To eject tips, a pipettor drives its piston plate past the end of the normal stroke. Four push rods pass that last movement down to a stripper plate under the head. At 200 stations a year we need 800.

Heights are from the underside of the cylinder block. At rest the rod's top waits at 49 mm, where the piston plate meets it and pushes it down 6 mm. Its lower end stands on the stripper's top face at -6 mm. The stripper has a 2.4 mm hole there and must come off from below while the rod stays in.

On the way the rod slides through 3.8 mm holes in block and nozzle plate. A return spring, 4.9 mm outside and 3.9 mm inside, stands round it and pushes it up from below at 47 mm. Rod and spring share a 5.4 mm well.

If all 96 tips stuck at 5 N each, one rod would carry 96 x 5 / 4 = 120 N. Temperature is 4 to 40 °C, with some ethanol vapour.

This is a long pin with a small head, so it is headed from 304 stainless wire. Turning it from 5 mm bar would cut away half the section along nearly the whole length. After heading, the rod is faced to length, because all four must meet the piston plate together.

The length is 49 + 6 = 55 mm. The shank is 3.5 mm, which leaves 0.15 mm all round in the 3.8 mm holes and passes freely through the spring.

The head is 5 mm across and 2 mm thick. It covers the whole end of the 4.9 mm spring and still clears the 5.4 mm well by 0.2 mm all round.

The lower end is tapped M2, 5.5 mm deep, so a screw from below holds the stripper and releases it without disturbing the rod. The screw carries only the return spring's force; pushing goes through the end face. Around the thread 6.5 mm² of steel remains, so 120 N gives 120 / 6.5 = 18 MPa, which is little for this steel.

The part in CadQuery (millimetres):

```python
"""Push rod. Its origin lies on top of the head, 49 mm above the underside of the cylinder block at rest."""

import cadquery as cq

PITCH = {2: 0.4, 2.5: 0.45, 3: 0.5, 4: 0.7, 5: 0.8, 6: 1, 8: 1.25}
UPPER_Z = 54
PISTON_PLATE_T = 2.5
NOZZLE_PLATE_T = 6
PUSH_D = 3.5
PUSH_HEAD = 5
PUSH_HEAD_T = 2
PUSH_TAP = 5.5
BLOW_OUT = 2.5
PUSH_TOP = UPPER_Z - PISTON_PLATE_T - BLOW_OUT
PUSH_L = PUSH_TOP + NOZZLE_PLATE_T


def core_deep(m, deep):
    return deep + 2 * PITCH[m]


def tap(plane, m, deep):
    return plane.hole(m - PITCH[m], core_deep(m, deep)).faces("<Z").workplane().hole(m, deep)


rod = (
    cq.Workplane("XY")
    .circle(PUSH_D / 2)
    .extrude(-PUSH_L)
    .union(cq.Workplane("XY").circle(PUSH_HEAD / 2).extrude(-PUSH_HEAD_T))
)
rod = tap(rod.faces("<Z").workplane(), 2, PUSH_TAP)

result = rod
```
